- Turns the rotation of a lead screw into the row shift of a dispensing head, 4 mm either way from the middle.
- Screw: steel, 6 mm with 1 mm lead, level, its axis 7 mm above the flat top of an aluminium foot that carries the head. The screw's free end lies 10 mm beyond the nut's middle when the shift is central.
- Foot: two M3 threads, 8 mm to either side of the screw's axis, in line with the nut's middle.
- Load: 5 N along the screw in use. The motor is set to 0.037 N m and may run against an end stop.
- The head must stay where it is without power.
- The screw runs dry, at 10 to 40 °C.
- 500 instruments a year, one in each.

Acetal runs on a steel screw without grease, so the nut is an acetal block of 24 x 12 x 14 mm, milled and tapped.

The thread is 12 mm long. At the end of the shift the nut has moved 4 mm toward the screw's free end, and 6 + 4 = 10 mm is just where the screw stops. A longer nut would gain no thread there.

Against the end stop, the motor could push with 2π x 37/1 = 230 N if nothing rubbed. Spread over the thread, that is 230/(π x 6 x 12/2) = 2 MPa of shear, which acetal bears easily.

With 1 mm lead the thread climbs only 1/(π x 5.5) = 0.06, less than the friction of acetal on steel. The head therefore can't push the screw round when power is off.

Two upright 3.4 mm holes take the M3 screws and leave 3.3 mm of wall beside the thread. Their play lets the nut settle 0.2 mm sideways onto the screw's line before it is tightened.

The part in build123d (millimetres):

```python
"""Shift nut."""

from math import radians, tan
from build123d import *

Y = Vector(0, 1, 0)
Z = Vector(0, 0, 1)
CUT = Mode.SUBTRACT
DECK_Z = 70
BLOCK_H = 13
LIFT = Vector(-90, 172, DECK_Z + BLOCK_H)
Y_NUT_H = 14
Y_SCREW_Z = 100
FOOT_T = 10
NUT_HOLES = (-8, 8)


def rect(x0, x1, y0, y1, r=0, mode=Mode.ADD):
    with Locations(((x0 + x1) / 2, (y0 + y1) / 2)):
        RectangleRounded(x1 - x0, y1 - y0, r, mode=mode) if r else Rectangle(x1 - x0, y1 - y0, mode=mode)


def block(x0, x1, y0, y1, z0, z1, r=0, taper=0, mode=Mode.ADD):
    """Extrudes a rectangle with corners r from z0 to z1."""
    with BuildSketch(Plane.XY.offset(z0)) as sketch:
        rect(x0, x1, y0, y1, r)
    return extrude(sketch.sketch, z1 - z0, taper=taper, mode=mode)


def aim(point, way=Z):
    return Location(Plane(tuple(Vector(point)), z_dir=way))


def pegs(points, d, length, way=Z, taper=0, mode=Mode.ADD):
    """Round bosses that run from the points along way."""
    with Locations(*(aim(p, way) for p in points)):
        size = (Align.CENTER, Align.CENTER, Align.MIN)
        if taper:
            Cone(d / 2, d / 2 - length * tan(radians(taper)), length, align=size, mode=mode)
        else:
            Cylinder(d / 2, length, align=size, mode=mode)


def holes(points, d, depth, way=Z, taper=0):
    pegs(points, d, depth, way, taper, CUT)


with BuildPart() as nut:
    block(-12, 12, -6, 6, 0, Y_NUT_H, 2)
    holes([(x, 0, 0) for x in NUT_HOLES], 3.4, Y_NUT_H)
    holes([(0, -6, Y_SCREW_Z - LIFT.Z - FOOT_T)], 6, 12, Y)

result = nut.part
```
